Close the top of a 290-litre spray tank, 40 times a year. Take y from the centre of the filler neck, a 250 mm tube welded on top. Flat side plates stand 407 mm apart; their upper edge runs level from y 700 to -560, then slopes down 70 mm to y -630. The tank's folded 1.5 mm stainless floor rises as end walls, to 30 mm below the level edge at the rear and 30 mm below the slope at the front. Removable covers 284 mm across go at y -400 and 470, each with eight M6 screws on a 264 mm circle and a foam ring of 236 mm bore and 248 mm outside. An arm must reach in through the neck and both covers to scrub. Crop chemicals splash it from below.

One folded sheet of 304, 1.5 mm thick like the floor, follows the side plates from end to end. It saves the weld seams that separate top, slope and end strips would need.

At both ends it turns down by 30 mm, so the crosswise seams are butt welds on flat metal and not on a corner. The bends have a 3 mm inside radius, which is easy to wipe clean.

Three openings of 236 mm match the foam rings' bore and leave 85 mm of sheet on each side. Round each cover opening, eight 9 mm holes take sealing rivet nuts, since 1.5 mm is too thin to tap. Their edges lie 3.5 mm outside the foam. The nuts are closed at the end, so the screws never pass into the liquid.

The model, in CadQuery:

```python
"""Tank roof."""

import math

import cadquery as cq

RIVET_NUT = {4: (6, 10), 6: (9, 12), 8: (11, 14)}  # hole, length
BODY_W = 410  # the tank, over its side plates
TANK_Y = (-630, 700)
TANK_SLOPE = 70
TANK_T = 1.5
TANK_R = 3
TANK_LIP = 30
TANK_HALF = BODY_W / 2 - TANK_T
NECK_D = 250
NECK_BORE = NECK_D - 14
AGITATOR_Y = (-400, 35, 470)
MANHOLE_Y = AGITATOR_Y[::2]
MANHOLE_R = 132
MANHOLE_SCREWS = 8

front, rear = TANK_Y
miter = TANK_T * math.tan(math.radians(22.5))  # the slope bends by 45 degrees at each end

outer = [
    (rear, -TANK_LIP),
    (rear, 0),
    (front + TANK_SLOPE, 0),
    (front, -TANK_SLOPE),
    (front, -TANK_SLOPE - TANK_LIP),
]
inner = [
    (rear - TANK_T, -TANK_LIP),
    (rear - TANK_T, -TANK_T),
    (front + TANK_SLOPE + miter, -TANK_T),
    (front + TANK_T, -TANK_SLOPE - miter),
    (front + TANK_T, -TANK_SLOPE - TANK_LIP),
]

# The folded sheet
part = cq.Workplane("YZ").polyline(outer + inner[::-1]).close().extrude(TANK_HALF, both=True)
for corners, radius in ((inner[1:-1], TANK_R), (outer[1:-1], TANK_R + TANK_T)):
    for y, z in corners:
        part = part.edges(cq.selectors.NearestToPointSelector((0, y, z))).fillet(radius)

# The neck and the manholes
part = part.cut(
    cq.Workplane("XY")
    .pushPoints([(0, y) for y in (0, *MANHOLE_Y)])
    .circle(NECK_BORE / 2)
    .extrude(-TANK_T)
)

# Rivet nuts round each manhole
for y in MANHOLE_Y:
    part = part.cut(
        cq.Workplane("XY", origin=(0, y, 0))
        .polarArray(MANHOLE_R, 180 / MANHOLE_SCREWS, 360, MANHOLE_SCREWS)
        .circle(RIVET_NUT[6][0] / 2)
        .extrude(-TANK_T)
    )

result = part
```
